Molten wax at up to 70 °C rises through a heated post, and this block on top of it must switch the flow, throttle it and bring it to the nozzle. From the post's top face, centreline and front edge: wax arrives 9 mm right, 8 mm back, inside an O-ring; M4 threads lie 20 mm to each side, 22 and 42 mm back; the M6 × 0.5 nozzle hangs on the centreline 36 mm ahead. A solenoid operator with M16 × 1 thread, 8 mm plunger and 1.5 mm stroke stands 32 mm above the block. The throttle needle enters from the right, 10 mm up, in line with the nozzle; it has an M8 × 0.5 thread, a cone and a 1 mm O-ring on a 4.5 mm groove. A 4 × 25 mm sensor goes in. A 6 mm fill light sits in the underside, 14 mm left and 43 mm ahead, its leads going out at the top. A keeper plate on the right side stops the needle from being screwed right out; its two M3 screws enter 26 mm ahead and 5 mm up, and 35 mm ahead and 20.5 mm up. The cover leaves 29.5 mm to each side, a half-round front of that radius about the nozzle, and 59.5 mm of height. Make 150 a year.

Wax must stay molten 36 mm ahead of the heated post, so the block is solid aluminium 6061-T6, bolted flat on the post. It is milled, with every passage a straight bore from an outer face.

Wax rises through a 3 mm bore into a ring-shaped chamber round a 5 mm seat. The plunger closes the seat's 2.5 mm orifice. Below it a 5 mm gallery runs forward to the needle; its open front end is tapped M6 for a plug. Past the needle's seat, a 3 mm bore leads to the nozzle.

The needle's O-ring runs in a 6 mm reamed bore. The gap is (6 − 4.5) / 2 = 0.75 mm, which squeezes the 1 mm cord by 25%. A 30° lead-in from 7 mm keeps the edge from cutting it.

The block is 25 mm high, so the operator ends 2.5 mm under the cover. Its front corners are cut by 8 mm: square, they would reach 32 mm from the nozzle's axis, beyond the cover's 29.5 mm.

The part in CadQuery (millimetres):

```python
"""Valve block. Wax rises into the chamber, falls through the seat into the gallery, and passes the needle to the nozzle.

x runs to the right from the post's centreline, y to the rear, z up; the post's front edge is at y = 186, its top face at z = 228.
"""

import math
import cadquery as cq

UP = (0, 0, 1)
DOWN = (0, 0, -1)
LEFT = (-1, 0, 0)
FORE = (0, -1, 0)
AFT = (0, 1, 0)


class Bore:
    def __init__(self, at, way, d, depth, pitch=0):  # way: into the work; with a pitch it is tapped
        self.at, self.way, self.d, self.depth, self.pitch = at, way, d, depth, pitch


def tan(degrees):
    return math.tan(math.radians(degrees))


def grid(xs, ys):
    return [(x, y) for x in xs for y in ys]


def level(points, z):
    return [(x, y, z) for x, y in points]


def facing(point, way=UP):
    """A plane whose z looks that way."""
    return cq.Plane(point, normal=way)


def bores(points, way, d, depth, pitch=0):
    return [Bore(point, way, d, depth, pitch) for point in points]


M3 = 0.5
FREE_M4 = 4.5
WAX_X = 9
RISER_Y = 194
POST_TOP = 228
HEAD_SCREWS = grid((-20, 20), (208, 228))
PROBE = {"heater": (6, 60), "cut-out": (6, 25), "sensor": (4, 25)}
VALVE_PROBE, PROBE_Z = 4, 242
VALVE_X, VALVE_Y, VALVE_H, VALVE_NOSE = 26, (131, 235), 25, 8
VALVE_TOP = POST_TOP + VALVE_H
SEAT_Y = 188.5
ORIFICE_Z = 244
GALLERY_Z = 238
NEEDLE_SEAT = 5
FINE = 0.5
GLAND_D, GLAND_DEEP, GLAND_MOUTH, GLAND_LEAD = 6, 18, 7, 30  # bore of the needle's O-ring, reamed H7 to Ra 0.8; width and slope of its lead-in
KEEPER_SCREWS = [(160, 233), (151, 248.5)]
NOZZLE_Y = 150
NOZZLE_BORE, NOZZLE_THREAD = 3, (6, 7)
FILL_LIGHT = (-14, 143)


def drill(part, holes):
    """Cuts the holes into the part; a tapped one gets two pitches more of its tap drill."""
    for hole in holes:
        plane = facing(hole.at, hole.way)
        part = part.cut(cq.Workplane(plane).circle(hole.d / 2).extrude(hole.depth))
        if hole.pitch:
            tap_drill = round(hole.d - hole.pitch, 1)
            part = part.cut(cq.Workplane(plane).circle(tap_drill / 2).extrude(hole.depth + 2 * hole.pitch))
    return part


def mirrored(right):
    """A whole outline from its right half."""
    return [*right, *[(-x, y) for x, y in right[::-1]]]


CHAMBER_D, CHAMBER_Z, SEAT_D = 15, ORIFICE_Z - 1, 5
NEEDLE_TAP = Bore((VALVE_X, NOZZLE_Y, GALLERY_Z), LEFT, 8, 7, FINE)
GLAND_PILOT, GLAND_START = Bore(NEEDLE_TAP.at, LEFT, GLAND_D - 0.2, VALVE_X - NEEDLE_SEAT), NEEDLE_TAP.depth + 2 * FINE
VALVE_BORES = [
    *bores(level(HEAD_SCREWS, VALVE_TOP), DOWN, FREE_M4, VALVE_H), Bore((*FILL_LIGHT, VALVE_TOP), DOWN, 6, VALVE_H),
    Bore((WAX_X, SEAT_Y, VALVE_TOP), DOWN, 16, 7, 1), Bore((WAX_X, SEAT_Y, ORIFICE_Z), DOWN, 2.5, ORIFICE_Z - GALLERY_Z),
    Bore((WAX_X, RISER_Y, POST_TOP), UP, 3, CHAMBER_Z - POST_TOP),
    Bore((WAX_X, VALVE_Y[0], GALLERY_Z), AFT, 6, 8, 1), Bore((WAX_X, VALVE_Y[0], GALLERY_Z), AFT, 5, 58),
    NEEDLE_TAP, GLAND_PILOT, Bore((NEEDLE_SEAT, NOZZLE_Y, GALLERY_Z), LEFT, 3, 6),
    Bore((0, NOZZLE_Y, POST_TOP), UP, NOZZLE_THREAD[0], NOZZLE_THREAD[1] + 0.8, FINE), Bore((0, NOZZLE_Y, POST_TOP), UP, NOZZLE_BORE, GALLERY_Z - POST_TOP),
    *bores([(VALVE_X, y, z) for y, z in KEEPER_SCREWS], LEFT, 3, 6, M3), Bore((VALVE_PROBE, VALVE_Y[1], PROBE_Z), FORE, *PROBE["sensor"])]


def valve_plan():
    return mirrored([(VALVE_X - VALVE_NOSE, VALVE_Y[0]), (VALVE_X, VALVE_Y[0] + VALVE_NOSE), (VALVE_X, VALVE_Y[1])])


block = cq.Workplane("XY", origin=(0, 0, POST_TOP)).polyline(valve_plan()).close().extrude(VALVE_H)
chamber = (
    cq.Workplane("XY", origin=(WAX_X, SEAT_Y, CHAMBER_Z))
    .circle(CHAMBER_D / 2)
    .circle(SEAT_D / 2)
    .extrude(ORIFICE_Z - CHAMBER_Z)
)
block = drill(block.cut(chamber), [*VALVE_BORES, Bore(NEEDLE_TAP.at, LEFT, GLAND_D, GLAND_DEEP)])
lead_in = cq.Solid.makeCone(
    GLAND_MOUTH / 2,
    GLAND_D / 2,
    (GLAND_MOUTH - GLAND_D) / 2 / tan(GLAND_LEAD),
    pnt=cq.Vector(VALVE_X - GLAND_START, NOZZLE_Y, GALLERY_Z),
    dir=cq.Vector(*LEFT),
)

result = block.cut(cq.Workplane(obj=lead_in))
```
